- Joins a small gear motor to the underside of a robot car's 3 mm plastic floor.
- Datum: middle of the face that meets the floor.
- The gearbox, 18.8 mm thick, lies flat against one side. Two M3 × 30 bolts cross gearbox and part, 8.75 mm above and below a level 11.75 mm under the datum; 2.4 mm nuts close on the far side.
- Two M3 screws come down through the floor, 9 mm apart along the car, and reach 7 mm in. They may be tightened only to 0.15 N·m.
- A second 3 mm sheet under the floor will get a pocket cut to suit the part.
- Load: 29 N upward from the wheel, 38 mm outboard of the gearbox face and 20.5 mm along the car from the bolts; 0.22 N·m at a stall.
- Room: 29 mm downward; 8 mm between gearbox and nuts.
- Dry, indoors. Four a year.

Two screws must hold in the end of a thin part, so it needs a metal that takes good threads. Aluminium 6061-T6 flat bar, 16 × 5 mm, already has the section. Each block is sawn off, milled square on top to 23 mm length, drilled and tapped.

The 5 mm thickness leaves 1 mm of metal either side of an M3 thread. The threads are 8 mm deep for 7 mm of screw, in holes drilled 9.5 mm. The cross holes are 3.2 mm; the upper one passes between the two threads, with 1.4 mm of wall to each.

The wheel tries to tip the block about its outer top edge, 2.5 mm from the screws. That asks 29 × 38 / 2.5 = 440 N. Two screws at 0.15 N·m clamp with about 2 × 0.15 / (0.2 × 0.003) = 500 N, so the block does not tip over, but the margin is thin and its inner edge lifts slightly. The plastic floor may creep and lose some of that clamp, so the screws need checking after use.

The model, in CadQuery:

```python
"""Motor block."""

import math
import cadquery as cq

SIDES = (1, -1)
M3 = 3
M3_PITCH = 0.5
DRILL_POINT = 118
BOX_BOLT_SPAN = 17.5
BLOCK_T, BLOCK_W, BLOCK_H, BLOCK_AXIS = 5, 16, 23, 11.75  # the axle lies BLOCK_AXIS under the top
BLOCK_HOLE, BLOCK_SCREW_SPAN, BLOCK_THREAD, BLOCK_DRILL = 3.2, 9, 8, 9.5  # tapped top edge


def tapped_hole(d, pitch, thread, drill):
    """The room of a blind tapped hole, from z = 0 down."""
    core = (d - pitch) / 2
    return (
        cq.Workplane("XZ")
        .polyline([(0, 0), (0, -drill - core / math.tan(math.radians(DRILL_POINT / 2))), (core, -drill), (core, -thread), (d / 2, -thread), (d / 2, 0)])
        .close()
        .revolve(360, (0, 0, 0), (0, 1, 0))
    )


block = (
    cq.Workplane("XY", origin=(0, 0, -BLOCK_H))
    .box(BLOCK_T, BLOCK_W, BLOCK_H, centered=(True, True, False))
    .copyWorkplane(cq.Workplane("YZ", origin=(BLOCK_T / 2, 0, -BLOCK_AXIS)))
    .pushPoints([(0, k * BOX_BOLT_SPAN / 2) for k in SIDES])
    .hole(BLOCK_HOLE)
)
for k in SIDES:
    block = block.cut(tapped_hole(M3, M3_PITCH, BLOCK_THREAD, BLOCK_DRILL).translate((0, k * BLOCK_SCREW_SPAN / 2, 0)))

result = block
```
